Hollow shaft for a small joint motor, turning at up to 3,440 rpm with 0.52 Nm peak; 60 a year. Positions run from its front end.

- 0 to 6: reducer hub, 16 mm bore with two driving flats 14.82 mm apart.
- 8 to 13: ball bearing 17 × 26 × 5, pressed on, backed from behind. Its inner ring is 19.9 mm outside.
- 17 to 27.5: magnet rotor, 22 mm bore, bonded on from the rear.
- 29 to 34: a second such bearing, backed from the front.
- 36.5 to 37.7: encoder ring, 16.08 mm bore, bonded.
- 39: a fixed circuit board, not to be touched.

A 12 mm cable tube runs right through at another speed. A bronze bush, 12 × 14 × 6, must centre it at the rear end. A wave washer loads the bearings with 25 N.

Walls between tube and bearings are thin and the bearing seats must run true, so I use 42CrMo4, turned and then ground. Two flats are milled last.

The bore is 13 mm, which leaves 0.5 mm round the cable tube. At the rear it opens to 13.97 mm for the pressed bush; the wall there is 1 mm. Across the flats, 14.8 mm apart, it is 0.9 mm, enough for 0.52 Nm.

Both bearings stand against 19.6 mm shoulders, which touch only the inner rings. The rotor slides on from the rear over a 21.95 mm seat, with room for glue, up to a collar. Both ends are 16.03 mm, below the 17 mm journals, so the bearings pass over them freely. The shaft is 38.3 mm long and stops 0.7 mm before the board.

The model, in build123d:

```python
"""Rotor shaft H14. Its front end is at z = -12, and positions run from there along -Z."""

import math
from dataclasses import dataclass
from build123d import *

ADD = Mode.ADD
CUT = Mode.SUBTRACT
X, Y, Z = Vector(1, 0, 0), Vector(0, 1, 0), Vector(0, 0, 1)


def frame(origin, way, across=None):
    """A place whose Z points along way."""
    return Location(Plane(origin, x_dir=across, z_dir=way))


def polar(r, angle, centre=(0, 0)):
    return centre[0] + r * math.cos(math.radians(angle)), centre[1] + r * math.sin(math.radians(angle))


def circle_of(d, count, start=0):
    return [polar(d / 2, start + 360 * k / count) for k in range(count)]


BEARINGS = {"6803": (17, 19.9, 26, 5), "6805": (25, 28.8, 37, 7), "6003": (17, 22.8, 35, 10), "32004": (20, 29, 42, 15)}  # bore, inner ring, outside, width
PRESS = 0.03
GLUE = 0.05
SEATS = {kind: (bore + 0.01, round(outside - 0.02, 2), width) for kind, (bore, _, outside, width) in BEARINGS.items()}  # journal m5, bore N7, depth
PROUD = 2
FLANGE_T = 5
SPIGOT = 2
SHAFT_BORE = 13
SHAFT_END = 16
SHAFT_FLATS = 14.8
ROTOR_SEAT = 22
TUBE_BUSH_D = 14
TUBE_BUSH_L = 6
TUBE_PAST = 1.6
SHIELD_T = 6
BOARD_T = 1.6
WAVE_GAP = 1
SOLENOID_ANGLE = 240


@dataclass(frozen=True)
class Drive:
    """A hollow joint unit. Its output face is z = 0 and looks along +Z."""
    name: str
    flange: float  # diameter, its screw circle and screw size
    circle: float
    bolt: float
    body: float  # diameters of housing and stator
    stator: float
    hub: float  # diameter of the output, its screw circle and screw size
    out_circle: float
    out_bolt: float
    race: float  # lengths of output bearing, gearing and stator, and what a brake adds
    gear: float
    motor: float
    brake: float
    board: float  # diameter
    mesh: float  # bore of the flexspline, or circle of the cycloidal ring's pins
    ratio: float
    rated: float  # N m and rpm at the output
    peak: float
    rpm: float
    throw: float = 0  # a cycloidal reducer's eccentricity, and the diameters of its ring pins and output studs
    pin: float = 0
    stud: float = 0

    @property
    def wave(self): return not self.throw
    @property
    def thread(self): return 6 if self.wave else 8  # how far screws go into the hardened output flange
    @property
    def web_z(self): return -self.thread - 1
    @property
    def mouth_z(self): return self.gear_z - SPIGOT
    @property
    def teeth_w(self): return round(self.mesh / 8) if self.wave else (self.gear - 3) / 2
    @property
    def cams(self): return [Rot(0, 0, 180 * k) * Pos(self.throw, 0, self.gear_z + 2 + k * (self.teeth_w + 0.5)) for k in (0, 1)]
    @property
    def stud_circle(self): return round(0.7 * self.mesh)
    @property
    def race_z(self): return -PROUD - self.race
    @property
    def gear_z(self): return self.race_z - self.gear
    @property
    def seat_z(self): return self.gear_z - FLANGE_T
    @property
    def motor_z(self): return self.seat_z - 2
    @property
    def shield_z(self): return self.motor_z - self.motor - 1
    @property
    def rear_z(self): return self.shield_z + WAVE_GAP
    @property
    def back_z(self): return self.shield_z - SHIELD_T
    @property
    def board_z(self): return self.back_z - self.brake - 3
    @property
    def end_z(self): return self.board_z - (7 if self.board == SMALL_BOARD else 8)
    @property
    def nose_z(self): return self.gear_z + 8 if self.wave else self.race_z - 4
    @property
    def tail_z(self): return self.board_z + 0.7
    @property
    def tube_z(self): return self.board_z - BOARD_T - TUBE_PAST
    @property
    def shield_lock(self): return frame((*polar(self.body / 2, 240), self.back_z + SHIELD_T / 2), (*polar(1, 240), 0))
    @property
    def tie(self): return 25 if self.seat_z < -30 else 20
    @property
    def mounts(self): return circle_of(self.circle, 6, 30)
    @property
    def ties(self): return circle_of(self.circle, 2)
    @property
    def outputs(self): return circle_of(self.out_circle, 6, 30)
    @property
    def dowel(self): return polar(self.out_circle / 2, 60)
    @property
    def posts(self): return circle_of(self.board - 7, 3, 60)
    @property
    def brake_at(self): return Pos(0, 0, self.back_z) * Rot(0, 0, SOLENOID_ANGLE) * Rot(180, 0, 0)
    @property
    def phases(self): return polar(min(self.board / 2 - 3.5, self.stator / 2 - 6), PHASE_ANGLE)
    @property
    def phase_pad(self): return polar(18.4 if self.board == SMALL_BOARD else 29.5, PHASE_ANGLE)
    @property
    def brake_lead(self): return polar(self.board / 2 - 3.5, -42)
    @property
    def plug(self): return (6.2, 10, 5.4) if self.board == SMALL_BOARD else (7, 14, 6.4)  # a set of three: length, width, height
    @property
    def plug_z(self): return self.board_z - BOARD_T - (4.3 if self.board == SMALL_BOARD else 4.8)
    @property
    def inner_plug_y(self): return 5.3 if self.board == SMALL_BOARD else 0
    @property
    def outer_plugs(self): return [(21.5, -5.3)] if self.board == SMALL_BOARD else [(33, -7.3), (33, 7.3)]  # their mouths


SMALL_BOARD = 50
PHASE_ANGLE = 120
H14 = Drive("H14", 70, 62, 3, 54, 50, 48, 32, 4, 8, 10, 14, 0, SMALL_BOARD, 39, -80, 9.6, 29, 43)


def closed(bends):
    """A face from arcs (three points) and sharp corners (one point), with lines between them."""
    edges = []
    for bend, after in zip(bends, bends[1:] + bends[:1]):
        if len(bend) == 3:
            edges.append(Edge.make_three_point_arc(*bend))
        if (after[0] - bend[-1]).length > 1e-6:
            edges.append(Edge.make_line(bend[-1], after[0]))
    return Face(Wire(edges))


def outline(corners):
    """A polygon of corners (u, v) or (u, v, radius)."""
    points, bends = [Vector(c[0], c[1]) for c in corners], []
    for k, (p, corner) in enumerate(zip(points, corners)):
        r = corner[2] if len(corner) > 2 else 0
        a, b = (points[k - 1] - p).normalized(), (points[(k + 1) % len(points)] - p).normalized()
        half = math.radians(a.get_angle(b)) / 2
        bends.append([p + a * (r / math.tan(half)), p + (a + b).normalized() * (r / math.sin(half) - r), p + b * (r / math.tan(half))] if r else [p])
    return closed(bends)


def oblong(u0, u1, v0, v1, r=0):
    return outline([(u0, v0, r), (u1, v0, r), (u1, v1, r), (u0, v1, r)])


def across(axis, level):
    """The sketch plane square to an axis: (y, z) across X, (x, z) across Y, (x, y) across Z."""
    return Plane.YZ.offset(level) if axis == X else Plane.XZ.offset(-level) if axis == Y else Plane.XY.offset(level)


def pad(axis, start, end, sketch, mode=ADD):
    """Extrudes one sketch or several along an axis, from one level to another."""
    sketches = sketch if isinstance(sketch, list) else [sketch]
    return extrude([across(axis, start) * s for s in sketches], amount=abs(end - start), dir=axis * math.copysign(1, end - start), mode=mode)


def pocket(axis, start, end, sketch):
    return pad(axis, start, end, sketch, CUT)


def turned(profile, place=Location(), mode=ADD):
    """Revolves a profile of (radius, z) about the Z of a place."""
    return revolve(place * (Plane.XZ * outline(profile)), Axis.Z.located(place), mode=mode)


def beside_flats(width):
    """What a shaft's two driving flats take off it, and its hubs have more."""
    return [oblong(-4, 4, s * width / 2, s * (SHAFT_END / 2 + 0.5)) for s in (-1, 1)]


d = H14

journal, end, seat, bore = SEATS["6803"][0] / 2, (SHAFT_END + PRESS) / 2, (ROTOR_SEAT - GLUE) / 2, SHAFT_BORE / 2
nose, tail, shoulder, bush = d.nose_z, d.tail_z, 9.8, (TUBE_BUSH_D - PRESS) / 2
with BuildPart() as shaft:
    turned([(bore, nose), (end - 0.3, nose), (end, nose - 0.6), (end, d.gear_z + 2), (journal, d.gear_z + 2), (journal, d.seat_z), (shoulder, d.seat_z),
            (shoulder, d.motor_z), (seat + 1.5, d.motor_z), (seat + 1.5, d.motor_z - 2), (seat, d.motor_z - 2), (seat, d.rear_z + 1.5), (shoulder, d.rear_z + 0.6),
            (shoulder, d.rear_z), (journal, d.rear_z), (journal, d.back_z), (end, d.back_z - 0.3), (end, tail + 0.3), (end - 0.3, tail),
            (bush + 0.3, tail), (bush, tail + 0.3), (bush, tail + TUBE_BUSH_L), (bore, tail + TUBE_BUSH_L)])
    pocket(Z, nose, d.gear_z + 2, beside_flats(SHAFT_FLATS))

result = shaft.part
```
